At each end of a motor's stator stack, twelve coils of 0.75 mm wire turn round the teeth, and this piece must keep them off the steel and in place while they are wound and in service. From the stack's end face and the motor's axis: teeth 8 mm wide run from wider tips at 41 to 43.5 mm radius out to a yoke between 56 and 63 mm; film liners in the slots stand 3 mm proud; end turns rise about 14 mm; the surrounding body has a 124 mm bore, and a rotor must pass through 82 mm. The winding works at 200 V and is dipped in varnish, and 6,000 pieces are needed a year.

Twelve identical bridges and a rim in one insulating piece call for moulding. PBT with 30% glass is stiff enough for winding tension, and the grade is flame-retardant.

Each tooth gets a bar 8 mm wide and 4.5 mm high with its top edges rounded 1.5 mm. The rounding starts 3 mm above the steel, exactly where the slot liners end, so the wire begins to bend only after it has left the film.

A rim 14 mm high stands outside the end turns, and tabs 14 mm wide hold them back from the rotor. The tabs rise to 14 mm above the steel, like the rim: at 9.5 mm they would end 4.5 mm below the top of the end turns, and the upper turns could slip over them toward the rotor. The foot is 121 mm across, inside the body's 124 mm bore. The bars would be thick lumps, so I hollow them from the stack's side to walls of about 2 mm. All pockets and drafts open along the axis, so the tool needs no slides.

The model, in CadQuery:

```python
"""End insulator. Covers yoke and teeth at one end of the stack; its rim and tabs keep the end turns in place."""

from math import radians, tan
import cadquery as cq

SLOTS = 12
TOOTH = 8
SLOT_TOP = 43.5
SLOT_FLOOR = 56
LINER_PROUD = 3
CAP_EDGE, CAP_HIGH, CAP_WALL, CAP_OD, CAP_ID, CAP_TAB = 1.5, 14, 2, 121, 115, (41.2, 42.9, 14)
CAP_T = LINER_PROUD + CAP_EDGE                  # the turns begin to bend where the liner ends


def insulator_pockets():
    """They hollow the bars over the teeth from the stack's side."""
    outline = cq.Sketch().rect(SLOT_FLOOR - SLOT_TOP - 1, TOOTH - 2 * CAP_WALL).vertices().fillet(1)
    pocket = cq.Workplane("XY").placeSketch(outline).extrude(CAP_T - CAP_WALL, taper=2)
    return (
        cq.Workplane("XY")
        .polarArray((SLOT_TOP + SLOT_FLOOR) / 2, 0, 360, SLOTS)
        .eachpoint(lambda loc: pocket.val().moved(loc))
    )


tab_in, tab_out, tab_w = CAP_TAB
bar = (
    cq.Workplane("YZ", origin=(tab_in + 0.5, 0, 0))
    .rect(TOOTH, CAP_T, centered=(True, False))
    .extrude(CAP_ID / 2 - tab_in)
    .edges("|X and >Z")
    .fillet(CAP_EDGE)
)
tab = (
    cq.Workplane("XY", origin=((tab_in + tab_out) / 2, 0, 0))
    .rect(tab_out - tab_in, tab_w)
    .extrude(CAP_HIGH, taper=1)
)
tooth = bar.union(tab)
teeth = cq.Workplane("XY").polarArray(0, 0, 360, SLOTS).eachpoint(lambda loc: tooth.val().moved(loc))

lean = CAP_HIGH * tan(radians(1))
rim = (
    cq.Workplane("XZ")
    .polyline([(CAP_ID / 2, 0), (CAP_OD / 2, 0), (CAP_OD / 2 - lean / 4, CAP_WALL), (CAP_ID / 2 + CAP_WALL + lean, CAP_WALL),
               (CAP_ID / 2 + CAP_WALL, CAP_HIGH), (CAP_ID / 2 + lean, CAP_HIGH)])
    .close()
    .revolve(360, (0, 0), (0, 1))
    .edges(cq.selectors.RadiusNthSelector(3))   # the foot of the wall, on the flange
    .fillet(0.5)
)
cap = rim.union(teeth).cut(insulator_pockets())

result = cap
```
